Design the moving contact of a vacuum interrupter for 12 kV, which carries 630 A, breaks 20 kA and must keep the arc from burning in one place; 4,500 are needed a year. Measured from its contact face, it meets a fixed contact 48 mm across that has four slots, 3.2 mm wide, tangent to a circle of 15 mm radius and running clockwise to the rim as seen on that contact's face; 8 mm behind the face it sits on the shoulder of a 24 mm stem with a spigot 11.9 mm across and 2.5 mm long. The pair opens by 11 mm, closes with 1,660 N and may lose 3 mm to wear, all in a vacuum inside a metal shield of 60 mm bore.

An arc that stands still melts the contact, so the shape has to make it run. The disc is turned from copper-chromium, which conducts well yet resists arc erosion and welding, and its slots are then milled.

Four slots, 3.2 mm wide, run from a 15 mm radius out through the rim. They force the current along curved arms, and its field drives the arc round. On this face they run anticlockwise, so that with the contacts face to face they lie over those of the fixed one, and the current makes a loop.

A recess 1 mm deep and 18 mm across keeps the middle from touching. Contact is made on a ring, so the arc starts off the axis, near the slots.

The disc is 48 mm across, like its partner, which leaves 6 mm to the shield. A 12 mm socket, 3 mm deep, fits the spigot with 0.05 mm all round for the braze. Of the 8 mm thickness, socket and recess leave 4 mm between them, so 1 mm would still cover the socket if the middle too lost 3 mm to wear.

CAD program (FreeCAD, mm):

```python
"""Moving contact. Its slots lie over those of the fixed one, so that the current makes a loop."""

from math import cos, radians, sin

import FreeCAD as App
import Part
from FreeCAD import Vector

CONTACT_D = 48
CONTACT_T = 8
CONTACT_SLOT = (15, 3.2)
CONTACT_SOCKET = (12, 3)

RIM_FILLET = 2
Z_AXIS = Vector(0, 0, 1)


def contact_disc():
    """The face is at z = 0; it touches in a ring round a shallow recess."""
    r, (socket, deep) = CONTACT_D / 2, CONTACT_SOCKET
    f = RIM_FILLET
    near, far = f * (1 - cos(radians(45))), f * (1 - sin(radians(45)))

    lower = Part.Arc(Vector(r - f, 0, 0), Vector(r - near, 0, far), Vector(r, 0, f))
    upper = Part.Arc(
        Vector(r, 0, CONTACT_T - f),
        Vector(r - near, 0, CONTACT_T - far),
        Vector(r - f, 0, CONTACT_T),
    )
    face_side = Part.makePolygon([Vector(0, 0, 1), Vector(8, 0, 1), Vector(9, 0, 0), Vector(r - f, 0, 0)])
    rim = Part.makeLine(Vector(r, 0, f), Vector(r, 0, CONTACT_T - f))
    socket_side = Part.makePolygon([
        Vector(r - f, 0, CONTACT_T),
        Vector(socket / 2, 0, CONTACT_T),
        Vector(socket / 2, 0, CONTACT_T - deep),
        Vector(0, 0, CONTACT_T - deep),
        Vector(0, 0, 1),
    ])
    edges = face_side.Edges + [lower.toShape(), rim, upper.toShape()] + socket_side.Edges
    disc = Part.Face(Part.Wire(edges)).revolve(Vector(0, 0, 0), Z_AXIS, 360)

    # The seam of the rim falls inside a slot, so that the rim faces stay whole
    return disc.rotated(Vector(0, 0, 0), Z_AXIS, -50)


def make_contact():
    """Four slanted slots drive the arc round the rim."""
    aside, wide = CONTACT_SLOT
    left, right, end = aside - wide / 2, aside + wide / 2, -CONTACT_D / 2

    round_end = Part.Arc(Vector(right, 0, 0), Vector(aside, wide / 2, 0), Vector(left, 0, 0))
    sides = Part.makePolygon([
        Vector(left, 0, 0),
        Vector(left, end, 0),
        Vector(right, end, 0),
        Vector(right, 0, 0),
    ])
    profile = Part.Face(Part.Wire([round_end.toShape()] + sides.Edges))
    slot = profile.extrude(Vector(0, 0, CONTACT_T))

    contact = contact_disc()
    for i in range(4):
        contact = contact.cut(slot.rotated(Vector(0, 0, 0), Z_AXIS, 90 * i))
    return contact


result = make_contact()
Part.show(result)
```
